- Job: give a gearbox's input oil seal a round surface to run on, and keep oil from creeping along the shaft beneath.
- Datum: outer end face of the input bearing's inner ring, which has a 40 mm bore and a flat face out to 52 mm.
- Shaft: 40.02 mm diameter up to 16 mm from the datum, then a cone down to a hexagon, 38.4 mm over its corners.
- A pulley hub sits at 21 mm and is drawn toward the bearing with up to 60 kN; that force goes through this part.
- Lip seal for a 50 mm shaft, from 9 to 17 mm.
- Speed 1,656 rpm; gear oil at up to 80 °C.
- It must slide on by hand.
- 30 a year.

The seal can't run on the hexagon, so a separate ring bridges the end of the round shaft: 50 mm outside, 40.05 inside and 21 long. The 0.03 mm of clearance lets it slide on.

Oil could still follow that gap. The end at the bearing therefore has a rebate, 43.02 mm in diameter and 2.7 deep, for a 40 x 2 O-ring. The ring has 1.5 mm of height there and is squeezed by 25 percent. An open rebate is easier to turn than an inside groove, and the bearing's face closes it.

The rebate leaves the smallest clamped face, about 376 mm² after the chamfers. 60 kN puts 160 MPa on it, which 42CrMo4 carries easily. I turn it from bar, harden the outside by induction to 55 HRC, about 1 mm deep, and finish the bore after that. Then I blacken it, and last I plunge-grind the outside to Ra 0.2 to 0.8 µm. The lip rubs at 4.3 m/s: it would wear a groove in soft steel, and the spiral marks of turning could pump oil past it. A 0.6 mm chamfer outside leads it into the seal's lip. Its edges are polished round, as it starts at 48.8 mm and the relaxed lip can be narrower than that.

The model, in build123d:

```python
"""Seal sleeve. Its axis is z; the bearing's face, the brief's datum, lies at z = 247, and the pulley's hub at z = 268."""

from build123d import *

PITCH = {3: 0.5, 4: 0.7, 5: 0.8, 6: 1, 8: 1.25, 10: 1.5, 12: 1.75, 16: 1.5, 22: 1.5, 45: 1.5, 50: 1.5}
SUNK_HEAD = 2.24


def chamfered(profile):
    """Radius and z of each corner of a turned outline that is given as (diameter, z) or (diameter, z, chamfer)."""
    corners, points = [Vector(p[0] / 2, p[1]) for p in profile], []
    for k, (p, here) in enumerate(zip(profile, corners)):
        points += [here + (other - here).normalized() * p[2] for other in (corners[k - 1], corners[(k + 1) % len(corners)])] if len(p) > 2 else [here]
    return [(p.X, p.Y) for p in points]


def outline(corners, holes=()):
    """A face within corners (x, y) or (x, y, radius), less round holes (x, y, d)."""
    area = sum(a[0] * b[1] - a[1] * b[0] for a, b in zip(corners, [*corners[1:], corners[0]]))
    with BuildSketch() as sketch:
        Polygon(*[c[:2] for c in corners][::1 if area > 0 else -1], align=None)
        for x, y, *radius in corners:
            if radius:
                fillet(sketch.vertices().sort_by_distance((x, y, 0))[0], radius[0])
        for x, y, d in holes:
            with Locations((x, y)):
                Circle(d / 2, mode=Mode.SUBTRACT)
    return sketch.sketch.face()


def turn(profile, plane=Plane.XY, mode=Mode.ADD):
    """Revolves a turned outline about the plane's normal."""
    revolve(plane * (Plane.XZ * outline(chamfered(profile))), Axis(plane.origin, plane.z_dir), mode=mode)


def drill(holes):
    """Threads are plain; a blind one has its tap drill four pitches deeper."""
    tools = []
    for at, along, d, depth, kind in holes:
        corners = [(0, -0.5), (d / 2, -0.5), (d / 2, depth), (0, depth)]
        if kind == "blind":
            core, floor = (d - PITCH[d]) / 2, depth + 4 * PITCH[d]
            corners[3:] = [(core, depth), (core, floor), (0, floor + 0.6 * core)]
        if kind == "sunk":
            rim = SUNK_HEAD * d / 2
            corners[1:2] = [(rim, -0.5), (rim, 0), (d / 2, rim - d / 2)]
        section = Face(Wire.make_polygon([(r, 0, z) for r, z in corners]))
        tools.append(Plane(at, z_dir=along) * Solid.revolve(section, 360, Axis.Z))
    if tools:
        add(tools, mode=Mode.SUBTRACT)


TIGHT = 0.02  # interference of a bearing seat; the outer part is warmed to fit
GLAND_DEEP, GLAND_WIDE = 1.5, 2.7  # for O-rings of 2: squeezed by 25%, filled to 78%
PINION_D = 40 + TIGHT
PULLEY_SEAT = 268
PINION_BEARINGS = (145, 228)  # backs of the two cups
SLEEVE_FROM = PINION_BEARINGS[1] + 19
SEAL_SLEEVE = [(PINION_D + 0.03, SLEEVE_FROM + GLAND_WIDE), (PINION_D + 2 * GLAND_DEEP, SLEEVE_FROM + GLAND_WIDE), (PINION_D + 2 * GLAND_DEEP, SLEEVE_FROM, 0.3),
               (50, SLEEVE_FROM, 0.6), (50, PULLEY_SEAT, 0.5), (PINION_D + 0.03, PULLEY_SEAT, 0.5)]
profile = SEAL_SLEEVE
holes = ()

with BuildPart() as part:
    turn(profile)
    drill(holes)

result = part.part
```
